Two identical gearmotors turn a small camera, one for each axis, and each needs a pinion. I want a single part number for both, 240 a year.

The motor's shaft is 3 mm with a flat 2.5 mm across, and ends 8 mm beyond the wall that the motor is screwed to. Measured from that wall, there is 9 mm of room in both places. The mating gears have module 0.5 and a 20 degree pressure angle:

- first axis: 64 teeth, 21 mm from the shaft, lying 4 to 8 mm from the wall
- second axis: 40 teeth, 15 mm from the shaft, lying 0.1 to 4.1 mm from the wall

Slipping clutches limit the torque on the pinion to 0.31 N m. It must come off the shaft again for repair. The gears run slowly, in dry nitrogen.

Both centre distances ask for 20 teeth: 0.25 x (20 + 64) = 21 mm, and 0.25 x (20 + 40) = 15 mm. The two gears lie at different heights, though. I put a 4 mm toothed half and a 4 mm plain hub on one 8 mm long part with a through bore. Fitted teeth first it meets the near gear, and turned round it meets the far one.

A set screw in the hub, 6 mm from the toothed end, bears on the shaft's flat, so the pinion can be taken off.

The teeth carry 0.31 / 0.005 = 62 N. By Lewis that is 62 / (4 x 0.5 x 0.32) = 97 MPa, which 303 stainless bears without hardening, and it cuts easily. The blank is turned and reamed, then the teeth are hobbed. The hub is 8.5 mm across, just under the teeth's root diameter of 8.75 mm, so the hob runs out freely over it.

The model, in build123d:

```python
"""Pinion, for the motors of the first axis (roll) and the second (swing). z = 0 is its toothed end, not the motor's wall: that end faces the wall on the second axis, and away from it on the first."""

import functools
import math
from build123d import *

DRILL_POINT = 140
FINE_M = 0.5
FINE_BACKLASH = 0.05
PINION_Z = 20
FINE_FACE = 4
PINION_HUB_D = 8.5
PINION_L = 8
CAMERA_MOTOR = dict(d=16, gearbox=28, motor=17, encoder=2, boss=6, shaft=3, flat=2.5, out=12, pcd=12, screws=2, thread=2, deep=4)


def half_section(*corners):
    """Half the section of a round piece about Z, from corners (diameter, z); a third number is that corner's chamfer."""
    spots, points = [Vector(c[0] / 2, c[1]) for c in corners], []
    for k, (corner, spot) in enumerate(zip(corners, spots)):
        beside = (spots[k - 1], spots[(k + 1) % len(spots)])
        points += [spot + (q - spot).normalized() * corner[2] for q in beside] if len(corner) > 2 else [spot]
    with BuildSketch(Plane.XZ) as section:
        Polygon(*points, align=None)
    return section.sketch


def point_of(d, angle=DRILL_POINT):
    return d / 2 / math.tan(math.radians(angle / 2))


@functools.cache
def bore(*steps, lead=0.0, pointed=False, angle=DRILL_POINT):
    """The room of a stepped hole that runs down from z = 0: steps (diameter, depth), with a lead-in and a drill's point if asked; a third number is that step's own lead-in."""
    corners, top = [(0, 0)], 0
    for d, depth, *own in steps:
        edge = own[0] if own else lead * (top == 0)
        corners += [(d + 2 * edge, -top), (d, -top - edge), (d, -depth)]
        top = depth
    with BuildPart() as room:
        revolve(half_section(*dict.fromkeys(corners), (0, -top - pointed * point_of(steps[-1][0], angle))), Axis.Z)
    return room.part


def facing(at, way, x_way=None):
    """A place whose z points along way."""
    return Plane(origin=at, z_dir=way, x_dir=x_way).location


def radial(r, z, angles):
    """Places on a cylinder about Z, each looking outward."""
    return [facing((*polar(r, a), z), (*polar(1, a), 0), (0, 0, 1)) for a in angles]


def half_tooth(module, teeth, backlash, r):
    """Half the angle that a 20 degree involute tooth spans at radius r."""
    involute = lambda a: math.tan(a) - a
    base = module * teeth / 2 * math.cos(math.radians(20))
    return math.degrees((math.pi * module / 2 - backlash) / (module * teeth) + involute(math.radians(20)) - involute(math.acos(min(base / r, 1))))


def gear_outline(module, teeth, backlash, turn=0.0):
    """Involute teeth, the first on +X."""
    pitch = module * teeth / 2
    root, tip = pitch - 1.25 * module, pitch + module
    flank = [max(root, pitch * math.cos(math.radians(20))), pitch, tip]
    spot = lambda k, side, r: polar(r, turn + k * 360 / teeth + side * half_tooth(module, teeth, backlash, r))
    with BuildLine() as tooth:
        ThreePointArc(*[spot(0, -1, r) for r in flank])
        Line(spot(0, -1, tip), spot(0, 1, tip))
        ThreePointArc(*[spot(0, 1, r) for r in flank[::-1]])
        Polyline(*dict.fromkeys([spot(0, 1, flank[0]), spot(0, 1, root), spot(1, -1, root), spot(1, -1, flank[0])]))
    with BuildSketch() as outline:
        make_face([edge.rotate(Axis.Z, k * 360 / teeth) for k in range(teeth) for edge in tooth.edges()])
    return outline.sketch


LOW = (Align.CENTER, Align.CENTER, Align.MIN)
PINION_SCREW_AT = (FINE_FACE + PINION_L) / 2

with BuildPart() as pinion:
    extrude(gear_outline(FINE_M, PINION_Z, FINE_BACKLASH), FINE_FACE, dir=(0, 0, 1))
    with Locations((0, 0, FINE_FACE)):
        Cylinder(PINION_HUB_D / 2, PINION_L - FINE_FACE, align=LOW)
    Cylinder(CAMERA_MOTOR["shaft"] / 2, PINION_L, align=LOW, mode=Mode.SUBTRACT)
    with Locations(*radial(PINION_HUB_D / 2, PINION_SCREW_AT, [0])):
        add(bore((2, PINION_HUB_D / 2)), mode=Mode.SUBTRACT)

result = pinion.part
```
